Lower half of the housing for a drone's satellite receiver. Datum: centre of the joint with the upper half, z up.
- Upper half: a bonded shell, outer radius 31.5 mm, inner radius 30.1 at the joint and 29.6 at 1.5 mm above it. It needs centring.
- Receiver: board 42 across and 1.6 thick, 16 g, underside at z = −2. Two 2 mm holes at radius 18, at 0° and 90°. A plug stands 2 mm below its middle. The board is bonded to its seat.
- Stem from below, on the axis: 11 mm outside, 8 mm bore, entering 5 mm. Its end has a notch 3 wide and 3 deep toward +x. The stem is bonded in. The cable comes up the bore.
- The receiver holds a compass, so it may go in one way only.
- Rain from all sides; 3 g landings.
- One per aircraft, 60 a year.

Everything here is about position: stem, receiver and upper half must each find one place. Printed PA12 gives all those features in one piece, is not magnetic and lets radio pass.

The outside is half an ellipsoid, 11 mm deep, with a wall of 1.2 to 1.4 mm, so water runs off it. A boss at the bottom takes the stem in an 11.2 mm socket with a lead-in, and a 2.8 mm key enters the stem's notch. The 8 mm cable hole goes on through.

Four 6 mm posts carry the board at z = −2, clear of its plug. Two neighbouring posts have 1.8 mm pins. Pins on opposite posts would let the board go in turned by half a circle; at 0° and 90° they don't.

A lip stands 1.5 mm above the joint and centres the upper half while the bond cures. It also stands behind the joint line, against driven rain.

CAD program (CadQuery, mm):

```python
"""Antenna dish."""

import cadquery as cq

KEY_PLAY = 0.1
MOUTH_LEAD_IN = 0.5
STEM_D = 11
STEM_BORE, STEM_SPIGOT_L, STEM_KEY = 8, 5, 3  # the bore passes the lead's plug; a notch clocks the compass
CAP_R = 31.5
DISH_H = 11
CAP_WALL = 1.4
GNSS_T = 1.6
GNSS_SEAT = -2
GNSS_POST_R, GNSS_PIN_D = 18, 2  # pins on two neighbouring posts take the receiver one way only


def turned(outline):
    """A section of (radius, z), revolved about z."""
    return cq.Workplane("XZ").polyline(outline).close().revolve(360, (0, 0), (0, 1))


def half_bowl(height, inset):
    """Half of the mushroom, under its widest line."""
    return (
        cq.Workplane("XZ")
        .moveTo(0, inset - height)
        .ellipseArc(CAP_R - inset, height - inset, 270, 360)
        .lineTo(0, 0)
        .close()
        .revolve(360, (0, 0), (0, 1))
    )


lip = CAP_R - CAP_WALL - 0.6
dish = half_bowl(DISH_H, 0).cut(half_bowl(DISH_H, CAP_WALL))
dish = dish.union(
    turned([(lip - 1.2, -4), (lip + 1, -1.5), (lip + 1, 0), (lip, 0), (lip, 1.5), (lip - 1.2, 1.5)])
)  # locates the cap

# the stem's socket, with its key
bottom = cq.Workplane("XY", origin=(0, 0, -DISH_H))
lead_in = turned([
    (0, -DISH_H),
    (STEM_D / 2 + MOUTH_LEAD_IN, -DISH_H),
    (STEM_D / 2, -DISH_H + MOUTH_LEAD_IN),
    (0, -DISH_H + MOUTH_LEAD_IN),
])
key = (
    cq.Workplane("XY", origin=(STEM_D / 2 - 0.5, 0, -DISH_H + STEM_SPIGOT_L))
    .rect(STEM_KEY, STEM_KEY - 2 * KEY_PLAY)
    .extrude(-(STEM_KEY - MOUTH_LEAD_IN))
)
dish = (
    dish.union(bottom.circle(STEM_D / 2 + 1.5).extrude(STEM_SPIGOT_L + 1))
    .cut(bottom.circle(STEM_D / 2 + KEY_PLAY).extrude(STEM_SPIGOT_L))
    .cut(lead_in)
    .union(key)
    .cut(bottom.circle(STEM_BORE / 2).extrude(DISH_H))
)

seat = cq.Workplane("XY", origin=(0, 0, GNSS_SEAT))
pins = seat.polarArray(GNSS_POST_R, 0, 90, 2).circle(GNSS_PIN_D / 2 - KEY_PLAY).extrude(GNSS_T + 0.5)
# four posts carry the receiver
posts = (
    seat.polarArray(GNSS_POST_R, 0, 360, 4)
    .circle(3)
    .extrude(-DISH_H)
    .intersect(half_bowl(DISH_H, CAP_WALL / 2))
)

result = dish.union(posts).union(pins)
```
